This cross frame stands on the keel plate of an underwater vehicle and carries the front of its 124 mm pressure hull, two lamps and two thrusters; 150 are needed a year, for fresh and sea water. From the centreline at the keel's top (x, height): hull axis 0, 63; lamps with 32 mm bodies at ±106, 79, each with M3 screws 23 mm above and below; nose cover's M4 screws ±87, 32; hood's M4 studs ±30, seated at 130; keel's M4 screws ±56 and 3 mm dowels ±44; thruster brackets behind the frame, each on two M5 screws 18 mm apart, centred on ±148, 94, in a line that rises outward at 48° from level. Each thruster pushes 80 N parallel to the frame, 124 mm behind it, and the shell leaves 167 mm each side at height 102 and 135 mm of height in the middle.

Everything here can bolt to the faces and edges of one flat piece, so the frame is a plate: 8 mm 6061-T6, laser cut, milled round its outline, then drilled, reamed and tapped in a jig and hard anodised against the sea. Threads and dowel holes are plugged for this, since a 50 µm coat would narrow the 2.98 mm dowel holes by 0.05 mm; jointing compound on the screws protects the bare threads. The thickness leaves room for M4 threads and dowel holes in its edges.

The hull slides through a 124.6 mm bore. The hull's underside almost touches the keel, so the frame is cut away there over 64 mm and stands on two feet. Two wings reach out to the lamps and thruster brackets.

Each wing's weakest section is beside the 32.6 mm lamp opening, where 20.5 mm of width remains after the M3 holes. Taken wholly as bending, 80 N × 124 mm on 219 mm³ gives 45 MPa, far below yield. The crown over the hull is slimmer, only 4.7 mm high. The feet take most of the moment before it gets there, but even the whole of it on the crown's 50 mm³ would give 198 MPa, still below the alloy's 240 MPa. The bracket screws are countersunk from the front, which leaves that face flat.

The part in CadQuery (millimetres):

```python
"""Nose frame, seen from ahead: x from the centreline, y up (the z of the names), with the keel's top at y = 99; the rear face lies on z = 0, the front face on z = 8."""

import math
import cadquery as cq

BELLY_Z = 90
AXIS_Z = 162
WALL, PLATE, FRAME = 3, 6, 8  # thickness of the shells, the keel plate and this frame
KEEL_TOP = BELLY_Z + WALL + PLATE
FRAME_SCREW_X, FRAME_DOWEL_X, DOWEL_L, DOWEL_OUT = 56, 44, 10, 4
FRONT_UPPER = (170, -108, 173)
SLANT = 42  # of the cross thrusters, from level
LIP_Z = 23
BLOCK_T = 14
BLOCK_PITCH = 18
STUD_X = 30
NOSE_FRAME_TOP = 229
LAMP_X, LAMP_Z, LAMP_SCREW_R = 106, 178, 23
BLANK_X = 87
BLANK_Z = 131
TUBE_D = 124
PITCH = {2.5: 0.45, 3: 0.5, 4: 0.7, 5: 0.8, 6: 1, 8: 1.25}
CLEAR = {2.5: 2.9, 3: 3.4, 4: 4.5, 5: 5.5, 6: 6.6, 8: 9}
HEADS = {"ISO10642": {3: (6.72, 1.86, 2), 4: (8.96, 2.48, 2.5), 5: (11.2, 3.1, 3)}}
FORE = (0, -1, 0)
SIDES = (-1, 1)
FRAME_BORE = TUBE_D + 0.6


def tapped(body, plane, spots, m, depth):
    """Blind tapped holes; threads are plain, at the major diameter."""
    pitch = PITCH[m]
    return (
        body.copyWorkplane(plane)
        .pushPoints(spots)
        .hole(round(m - pitch, 2), depth + 3 * pitch)
        .copyWorkplane(plane)
        .pushPoints(spots)
        .hole(m, depth)
    )


def mirrored(half):
    """Corners of a symmetric plate from those of its +x half."""
    return [*half, *((-x, y) for x, y in reversed(half))]


def both_sides(spots):
    return [(side * x, z) for x, z in spots for side in SIDES]


def block_screws():
    slant = math.radians(SLANT)
    thruster = cq.Plane(origin=FRONT_UPPER, xDir=FORE, normal=(-math.cos(slant), 0, math.sin(slant)))
    places = [thruster.toWorldCoords((0, side * BLOCK_PITCH / 2, LIP_Z + BLOCK_T / 2)) for side in SIDES]
    return [(p.x, p.z) for p in places]


# A cross frame round the hull, standing on the keel plate
corners = mirrored([(66, KEEL_TOP), (100, 122), (98, 147), (128, 153), (165, 201), (154, 212),
                    (112, 208), (76, 206), (44, NOSE_FRAME_TOP)])
outline = (
    cq.Sketch()
    .polygon([*corners, corners[0]])
    .vertices("not <Y")
    .fillet(7)
    .reset()
    .vertices("<Y")
    .fillet(2)
    .reset()
)
frame = cq.Workplane("XY").placeSketch(outline).extrude(FRAME)
frame = frame.cut(cq.Workplane("XY").center(0, AXIS_Z).circle(FRAME_BORE / 2).extrude(FRAME))
frame = frame.cut(cq.Workplane("XY").center(0, KEEL_TOP).rect(64, 24).extrude(FRAME))

# Holes through the frame, on both sides of the centre line
front = cq.Workplane("XY", origin=(0, 0, FRAME))
frame = (
    frame.copyWorkplane(front)
    .pushPoints(both_sides([(LAMP_X, LAMP_Z)]))
    .hole(32.6)
    .copyWorkplane(front)
    .pushPoints(both_sides([(LAMP_X, LAMP_Z + side * LAMP_SCREW_R) for side in SIDES]))
    .hole(3)
    .copyWorkplane(front)
    .pushPoints(both_sides([(BLANK_X, BLANK_Z)]))
    .hole(4)
    .copyWorkplane(front)
    .pushPoints(both_sides(block_screws()))
    .cskHole(CLEAR[5], HEADS["ISO10642"][5][0], 90)
)

# Screws and dowels in the feet, studs in the top edge
foot = cq.Workplane("XZ", origin=(0, KEEL_TOP, FRAME / 2))
top = cq.Workplane("ZX", origin=(0, NOSE_FRAME_TOP, FRAME / 2))
frame = tapped(frame, foot, [(side * FRAME_SCREW_X, 0) for side in SIDES], 4, 9)
frame = (
    frame.copyWorkplane(foot)
    .pushPoints([(side * FRAME_DOWEL_X, 0) for side in SIDES])
    .hole(2.98, DOWEL_L - DOWEL_OUT + 1.5)
)
frame = tapped(frame, top, [(0, side * STUD_X) for side in SIDES], 4, 8)

result = frame
```
